- Carries one finger of a three-jaw air gripper and slides 14 mm radially; 6,000 a year.
- Datum: the gripper's axis, and height H above the guide's floor. Positions are for jaws open.
- Aluminium guide: 20 wide from H 9.7 to 17.7, 12.4 wide below, 10.4 wide above.
- Drive: a T-hook at 45°, head 6.6 × 2.93, web 3.1 wide, with 3.2 of room for lips behind the head. Its outer face, extended, passes through R20 at H 21.9 and runs outward going down. At assembly it enters from above.
- Cover plate: underside at H 22.2, edge at R20.5.
- Finger: seat at H 26.2, 10 mm channel, 4 mm cross key under 2 high at R48, M5 screws 7 each side of it.
- The other jaws stand at 120° and close toward the same axis.
- Load: up to 273 N at the finger, 30 above its seat, inward or outward; the slides are greased.

The finger's moment has to pass through two narrow wings, and the hook slides under load at every stroke. So the jaw is C45, milled from bright bar, hardened, then ground on wings, groove and finger seat. Phosphate holds the grease.

The wings are 19.94 × 7.94, which leaves 0.06 mm of play. Stem and neck run free. The T-groove is 7 wide and 3 deep, for 0.07 mm of play on the hook's head, with lips 2.5 thick. Its mouth flares to lead the hook in, and the nose is cut square to the slope so that no knife edge remains.

The inner part of the jaw is lowered to pass 0.3 mm under the cover. The raised pads are 24 long, and when closed they stop 1.5 mm short of the cover's edge. The jaw is 42.5 long, reaching in to 3.5 mm from the axis when closed. There, square wing ends would collide, so they're mitred.

The model, in FreeCAD:

```python
"""Jaw. x runs outward from its inner end, at R17.5 with the jaws open; z runs up from its back, at H 0.2.

HEIGHT, BODY_H, GUIDE_Z, WING_Z, PLATE_Z and JAW_Z count from the gripper's rear face, 51.3 below the guide's floor.
"""

import FreeCAD as App
import Part
from FreeCAD import Vector
from math import cos, radians, sin, tan

HEIGHT = 77.5
WEDGE = 45                       # degrees from the axis
FIT = 0.06                       # play of faces that guide
ROOM = 0.2                       # gap at faces that only pass each other
LEAD = 0.5                       # lead-in chamfers
EDGE, BREAK = 0.3, 0.2           # broken edges
DRILL_POINT = 140
TAP_DRILL = {3: 2.5, 5: 4.2, 6: 5}
PITCH = {3: 0.5, 5: 0.8, 6: 1}
TAP_LEAD, CHIP_ROOM = 2, 1.5     # in pitches: a form E tap's tip runs past the full thread, and the drill past that tip
BODY_H = 74.5
GUIDE_Z, WING_Z, WING_T = 51.3, 61, 8
STEM_W, WING_W, NECK_W = 12, 20, 10
PLATE_T = 1
PLATE_GAP = 0.3
PLATE_Z = BODY_H - PLATE_T
JAW_L = 42.5
JAW_Z = GUIDE_Z + ROOM
JAW_H, JAW_LOW = HEIGHT - JAW_Z, PLATE_Z - PLATE_GAP - JAW_Z
JAW_SPAN = WING_W - FIT
JAW_WING = (WING_Z + FIT / 2 - JAW_Z, WING_Z + WING_T - FIT / 2 - JAW_Z)
JAW_EDGE, JAW_ROOT = 0.4, 0.5                                     # chamfers, and the radius at the foot of each pad
PAD_L, KEY_W, KEY_DEPTH = 24, 4, 2                                # pads 10 h9, cross slot 4 H9
KEY_X = JAW_L - PAD_L / 2
FINGER_M, FINGER_PITCH, FINGER_THREAD = 5, 14, 10
FINGER_X = (KEY_X - FINGER_PITCH / 2, KEY_X + FINGER_PITCH / 2)
MITRE = (WING_W - NECK_W) / 2 * tan(radians(30))                  # lets the closed jaws' wings nest
GROOVE_X = 2.5                   # where the plane of the groove's floor meets the jaw's low face
GROOVE_START = 0.3
GROOVE_W, GROOVE_H, THROAT_W, LIP_T = 7, 3, 3.5, 2.5


def point_length(d):
    """Length of a drill's point."""
    return d / 2 / tan(radians(DRILL_POINT / 2))


def polygon_face(points):
    """The face inside a closed outline of points."""
    return Part.Face(Part.makePolygon(points + points[:1]))


def half_section(points):
    """A closed outline of (radius, z) points, to revolve about z."""
    return polygon_face([Vector(r, 0, z) for r, z in points])


def tap_depth(m, thread):
    """How deep the tap's tip goes for this length of full thread."""
    return thread + TAP_LEAD * PITCH[m]


def drill_depth(m, thread):
    """How deep the tap drill's full diameter goes for this length of full thread."""
    return tap_depth(m, thread) + CHIP_ROOM * PITCH[m]


def tapped_hole(m, thread, mouth=EDGE):
    """The room of a blind tapped hole that runs from z = 0 down, with its chamfer and the drill's point."""
    r, core, tapped, drilled = m / 2, TAP_DRILL[m] / 2, tap_depth(m, thread), drill_depth(m, thread)
    section = half_section([(0, 0), (r + mouth, 0), (r, -mouth), (r, -tapped), (core, -tapped), (core, -drilled),
                            (0, -drilled - point_length(2 * core))])
    return section.revolve(Vector(0, 0, 0), Vector(0, 0, 1), 360)


def wedge_plane(x, z):
    """The floor of a jaw's groove through (x, 0, z): its x runs along the slope, its z points at the hook."""
    s, c = sin(radians(WEDGE)), cos(radians(WEDGE))
    return App.Placement(Vector(x, 0, z),
                         App.Rotation(Vector(s, 0, -c), Vector(0, -1, 0), Vector(-c, 0, -s), "ZXY"))


JAW_WEDGE = wedge_plane(GROOVE_X, JAW_LOW)


def on_wedge(shape):
    """A shape drawn about the origin, moved to the floor of the groove."""
    return shape.transformed(JAW_WEDGE.toMatrix())


def groove_plan(width):
    """One tier of a jaw's T-groove, seen square to its floor. The mouth flares, to lead the hook in."""
    half = width / 2
    side = [(0, half + GROOVE_START + LEAD), (GROOVE_START + LEAD, half), (JAW_L, half)]
    return polygon_face([Vector(x, y, 0) for x, y in side] + [Vector(x, -y, 0) for x, y in reversed(side)])


stem, wing, neck = STEM_W / 2, JAW_SPAN / 2, NECK_W / 2
back, front = JAW_WING
finger_hole = tapped_hole(FINGER_M, FINGER_THREAD)

side = [(stem - JAW_EDGE, 0), (stem, JAW_EDGE), (stem, back),
        (wing - JAW_EDGE, back), (wing, back + JAW_EDGE), (wing, front - JAW_EDGE), (wing - JAW_EDGE, front),
        (neck, front), (neck, JAW_H - JAW_EDGE), (neck - JAW_EDGE, JAW_H)]
section = polygon_face([Vector(0, y, z) for y, z in side] + [Vector(0, -y, z) for y, z in reversed(side)])
jaw = section.extrude(Vector(JAW_L, 0, 0))

# the low face that runs under the plate, and the cross slot between the pads
jaw = jaw.cut(Part.makeBox(JAW_L - PAD_L, WING_W, JAW_H, Vector(0, -WING_W / 2, JAW_LOW)))
jaw = jaw.cut(Part.makeBox(KEY_W, WING_W, KEY_DEPTH, Vector(KEY_X - KEY_W / 2, -WING_W / 2, JAW_H - KEY_DEPTH)))
jaw = jaw.removeSplitter().Solids[0]


def cross_edges(shape):
    """The edges that run along y."""
    return [e for e in shape.Edges if e.BoundBox.XLength < 0.01 and e.BoundBox.ZLength < 0.01]


jaw = jaw.makeChamfer(BREAK, [e for e in cross_edges(jaw) if e.CenterOfMass.z > JAW_H - 0.01])
jaw = jaw.makeFillet(JAW_ROOT, [e for e in cross_edges(jaw)
                                if JAW_LOW - EDGE < e.CenterOfMass.z < JAW_H - KEY_DEPTH + EDGE
                                and 1 < e.CenterOfMass.x < JAW_L - 1])
for x in FINGER_X:
    jaw = jaw.cut(finger_hole.translated(Vector(x, 0, JAW_H)))

# mitred wing ends
for y in (1, -1):
    corner = polygon_face([Vector(0, y * neck, 0), Vector(MITRE, y * wing, 0), Vector(0, y * wing, 0)])
    jaw = jaw.cut(corner.extrude(Vector(0, 0, JAW_H)))

# the sloping end and its T-groove
jaw = jaw.cut(on_wedge(Part.makeBox(2 * JAW_L, 2 * WING_W, JAW_H, Vector(-JAW_L, -WING_W, GROOVE_H + LIP_T))))
for width, height in ((GROOVE_W, GROOVE_H), (THROAT_W, GROOVE_H + LIP_T)):
    jaw = jaw.cut(on_wedge(groove_plan(width).extrude(Vector(0, 0, height))))

# the nose, square to the slope, so that floor and lips end in no knife edge
jaw = jaw.cut(on_wedge(Part.makeBox(JAW_H, WING_W, JAW_H, Vector(GROOVE_START - JAW_H, -WING_W / 2, -JAW_H / 2))))

result = jaw.removeSplitter()
Part.show(result)
```
